The underside of a crane's hand control needs a cover that keeps fingers away from a sliding grip's upper end. It carries no load, but gets knocked. Heights are from the underside of the control's round chassis, which is 186 mm across and 5 mm thick.

- The grip is 42 mm across and passes down through the cover. Its 70 mm flange lies between -12 and -17 mm, and moves 5 mm up and down.
- A rubber sleeve, 48 mm across, is already on the grip when the cover is fitted from below. It ends at -34 mm and moves too.
- A 12 mm hand sensor stands 42 mm from the axis and ends at -25 mm. It must see out.
- Four 4.2 x 25 mm tapping screws on a 172 mm circle come from below, pass the chassis and hold in the shell above. They are evenly spaced; seen from above, one stands 22.5 degrees anticlockwise of the hand sensor.

Indoors, 100 a year.

At 100 a year, with no mould, I print this cover in PETG, which is tough enough for knocks. It is a dish with walls of about 3 mm, and 3.5 at the rim, printed with its floor on the bed; the flare is shallow and needs support.

The floor lies at -27 mm. Its inner face, at -24, stays 2 mm below the flange's lowest position. The 52 mm hole lets the 48 mm sleeve through during fitting, yet is smaller than the flange. The sleeve's top rises to -29 mm and stays outside.

From a 100 mm floor the wall flares to 194 mm. A rim with a 187 mm bore then rises round the chassis and hides its edge.

Four 14 mm bosses support the chassis. Each screw's head seats 7 mm below the chassis, in a 9 mm pocket, so that 25 - 7 - 5 = 13 mm of thread reaches the shell above. A 14 mm hole in the floor gives the hand sensor its view.

CAD program (build123d, mm):

```python
"""Handle dish."""

import math
from build123d import *

def sin(degrees):
    return math.sin(math.radians(degrees))


def cos(degrees):
    return math.cos(math.radians(degrees))


def polar(radius, degrees):
    return radius * cos(degrees), radius * sin(degrees)


def bolt_circle(diameter, count, start=0):
    return [polar(diameter / 2, start + 360 * k / count) for k in range(count)]


CLEAR = {3: 3.4, 4: 4.5, 5: 5.5, 6: 6.6, 8: 9, 10: 11, 12: 13, 16: 17.5, 20: 22}
CHASSIS_D, CHASSIS_T, SHELL_SCREWS, SHELL_WALL = 186, 5, bolt_circle(172, 4, 22.5), 3
SHELL_BOSS_D = 12
DISH_D, DISH_FLOOR_D, DISH_DEPTH, DISH_HOLE_D, DISH_SCREW_SEAT = 194, 100, 27, 52, 7
EYE_AT = (-42, 0)
DOWN = (Align.CENTER, Align.CENTER, Align.MAX)


def on_top(points, z):
    return [Pos(x, y, z) for x, y in points]


def half_section(*corners):
    """What is revolved about z: corners are (diameter, z), and a third number chamfers that corner."""
    with BuildSketch() as shape:
        Polygon(*[(corner[0] / 2, corner[1]) for corner in corners], align=None)
        for diameter, z, size in (corner for corner in corners if len(corner) == 3):
            chamfer(shape.vertices().sort_by_distance((diameter / 2, z, 0))[0], size)
    return Plane.XZ * shape.sketch


def drill(places, diameter, depth):
    with Locations(*places):
        Cylinder(diameter / 2, depth, align=DOWN, mode=Mode.SUBTRACT)


low, wall, rim = -DISH_DEPTH, SHELL_WALL, CHASSIS_D + 1
with BuildPart() as dish:
    revolve(half_section((DISH_HOLE_D, low), (DISH_FLOOR_D, low), (DISH_D, -4), (DISH_D, CHASSIS_T), (rim, CHASSIS_T), (rim, -2), (DISH_FLOOR_D - 1, low + wall), (DISH_HOLE_D, low + wall)), Axis.Z)
    with Locations(*on_top(SHELL_SCREWS, 0)):
        Cylinder(SHELL_BOSS_D / 2 + 1, DISH_SCREW_SEAT, align=DOWN)
    drill(on_top(SHELL_SCREWS, 0), CLEAR[4], DISH_DEPTH)
    drill(on_top(SHELL_SCREWS, -DISH_SCREW_SEAT), 9, DISH_DEPTH)
    drill(on_top([EYE_AT], 0), 14, DISH_DEPTH)

result = dish.part
```
